Four small units and a sealed box, 0.9 kg together, share a carrier above a cart's gearbox; it is lowered between frame tubes that leave 306 mm across and 243 mm lengthwise, and stands on four rubber mounts with M4 studs, 276 mm apart across and 155 lengthwise. A deck then closes 118 mm above the carrier, with a hatch opening 286 mm across and 180 mm lengthwise that starts 2 mm ahead of the rear mounts. The units, up to 84 × 54 mm, have two M4 ear holes each, 82, 96, 82 and 76 mm apart, and must come off from above, as nobody can reach underneath; the box, 110 × 140 mm, has M4 threads in its base at 96 × 126 mm. Jolts reach 3 g, and ten carriers are made a year.

Everything sits on one level, so a flat sheet will do and no bend is needed: 2 mm 5052, laser cut to 212 × 296 mm. That leaves 5 mm each side as it goes down between the tubes.

With its own 0.3 kg the load is about 37 N at 3 g. Spread over the 276 mm span, it stresses the sheet by 9 MPa and bends it about 1 mm.

Each ear screw gets a self-clinching nut pressed in from below, in a reamed 5.4 mm hole, so a unit comes off from above. Three units have their rear screw 25 to 28 mm behind the hatch's edge, under the deck, where a straight driver does not reach; those take a short angled hex key. The box is threaded in its base, so its four screws go in from below on the bench. To change the whole box, the tray has to come out, and the deck before it, as the tray is larger than the hatch opening.

The mounts' holes are 4.5 mm, with their nuts on top.

CAD program (CadQuery, mm):

```python
"""Electronics tray."""

import math
import cadquery as cq

SIDES = (-1, 1)  # right, left
CLEAR = {3: 3.4, 4: 4.5, 5: 5.5, 6: 6.6, 8: 9, 10: 11, 12: 13.5}  # ISO 273, medium
CLINCH_HOLE = {4: 5.4, 5: 6.4}  # for self-clinching nuts
MOUNT_X = (0, 155)
MOUNT_Y = 138
SHELF_T, SHELF_REAR, SHELF_FRONT, SHELF_Y = 2, -34, 178, 148
EAR = 12
CONVERTER, SAFETY_RELAY = (70, 50, 28, 15, -100, 0), (84, 50, 28, 122, -104, 0)
SWITCH, STOP_RADIO = (70, 54, 24, 15, 40, 0), (64, 44, 24, 15, -30, 0)
BOX_AT = (121, 52)
BOX_L = 110
BOX_W = 140
BOX_POST = 7


def polar(r, angle):
    return r * math.cos(math.radians(angle)), r * math.sin(math.radians(angle))


def both(*values):
    return [s * v for v in values for s in SIDES]


def ears(unit):
    """Where a unit's two fixing screws stand."""
    l, w, h, x, y, turn = unit
    return [(x + dx, y + dy) for dx, dy in (polar(s * (l + EAR) / 2, turn) for s in SIDES)]


BOX_POSTS = [(x, y) for x in both(BOX_L / 2 - BOX_POST) for y in both(BOX_W / 2 - BOX_POST)]
BOX_SCREWS = [(BOX_AT[0] + x, BOX_AT[1] + y) for x, y in BOX_POSTS]
SHELF_UNITS = (CONVERTER, SAFETY_RELAY, SWITCH, STOP_RADIO)
SHELF_EARS = [p for unit in SHELF_UNITS for p in ears(unit)]
MOUNTS = [(x, y) for x in MOUNT_X for y in both(MOUNT_Y)]

tray = (
    cq.Workplane("XY")
    .moveTo((SHELF_REAR + SHELF_FRONT) / 2, 0)
    .rect(SHELF_FRONT - SHELF_REAR, 2 * SHELF_Y)
    .extrude(SHELF_T)
    .edges("|Z")
    .fillet(6)
)
for spots, d in ((MOUNTS + BOX_SCREWS, CLEAR[4]), (SHELF_EARS, CLINCH_HOLE[4])):
    tray = tray.faces(">Z").workplane(origin=(0, 0, SHELF_T)).pushPoints(spots).hole(d)

result = tray
```
